- Sits inside the end of a drone's boom. It takes the screws of two motor plates and cools two speed controllers.
- Datum: rotor axis at x 0, boom axis along x, boom inward (−x).
- Boom: bore 33.6 wide × 53.6 high, inside corners R0.8, wall 1.2; it ends at x −42.
- Plates, 2.5 thick, lie on top and bottom. Their M4 × 10 screws are at x −49 and −61, y ±8.
- The controllers, each 70 × 26 × 15, lie one above the other with their outer ends at x −49, and are glued on by their 26 mm wide faces. Keep at least 8 mm between them. A motor plug, 17 wide × 7 high × 12 long, enters the outer end of each; power and signal wires stop at the inner ends, x −119.
- The rotor pair lifts 123 N, or 196 N at full thrust, at x 0.
- It slides in from the boom's end; 300 a year.

Heat and screws both want solid metal against the boom's top and bottom walls; controllers and motor plugs want the middle open. That makes a channel, milled from 6061-T6 flat bar: two flanges 6.65 mm thick, 40 mm apart, on a 3 mm web with a window in it.

Each controller is glued to a flange over about 37 mm of its length, and the insert goes in with heat-conducting paste, so its heat goes straight into boom and plate. Left dry, the 0.15 mm gap would cost about 4 K for each watt. The 40 mm opening leaves 10 mm between the two.

An M4 × 10 screw passes plate, wall and gap, and ends 6.15 mm into the flange, just short of the controller. At full thrust each plate carries about 98 N, 55 mm from the middle of its screws. The upper one pries: about its inner two screws, 98 × 61 / 12 puts at most 500 N on the outer two, or 250 N each. M4 threads 6 mm deep in 6061-T6 hold many times that.

The body is 0.15 mm clear of the bore on each side. Its long edges are bevelled 1 mm to pass the corner radii, and its ends chamfered to lead in.

The model, in CadQuery:

```python
"""Tip insert. Takes the motor plates' screws, and leads both speed controllers' heat into boom and plates, which lie in the rotor wash."""

import cadquery as cq

BOOM_W = 36
BOOM_H = 56
BOOM_WALL = 1.2
BOOM_END = -42  # from the rotor axis
INSERT_GAP, BEVEL, INSERT_WEB, LEAD_IN = 0.15, 1, 3, 1  # the inserts clear the tube's tolerance and its inside corners
INSERT_W, INSERT_H = (size - 2 * (BOOM_WALL + INSERT_GAP) for size in (BOOM_W, BOOM_H))
TIP_INSERT_L, CHANNEL_H, TIP_SCREWS = 44, 40, [(x, y) for x in (-49, -61) for y in (-8, 8)]


def channel(height, web):
    """Opens the insert toward +y, for the controllers and their motor plugs."""
    return cq.Workplane("XY").box(TIP_INSERT_L, INSERT_W, height).translate((middle, web, 0))


def bevel_long_edges(start, end, bevel):
    diamond = cq.Workplane("YZ", origin=(start, 0, 0)).polygon(4, INSERT_W + INSERT_H - 2 * bevel)
    return diamond.extrude(end - start)


start = BOOM_END - TIP_INSERT_L
middle = start + TIP_INSERT_L / 2

window = (
    cq.Workplane("XZ", origin=(middle, 0, 0))
    .rect(TIP_INSERT_L - 2 * 8, CHANNEL_H - 2 * 5)
    .extrude(INSERT_W)
    .edges("|Y")
    .fillet(8)
)

screws = cq.Workplane("XY").pushPoints(TIP_SCREWS).circle(4 / 2).extrude(INSERT_H / 2, both=True)

result = (
    cq.Workplane("XY")
    .box(TIP_INSERT_L, INSERT_W, INSERT_H)
    .translate((middle, 0, 0))
    .edges("|Y")
    .chamfer(LEAD_IN)
    .intersect(bevel_long_edges(start, BOOM_END, BEVEL))
    .cut(channel(CHANNEL_H, INSERT_WEB))
    .cut(window)
    .cut(screws)
)
```
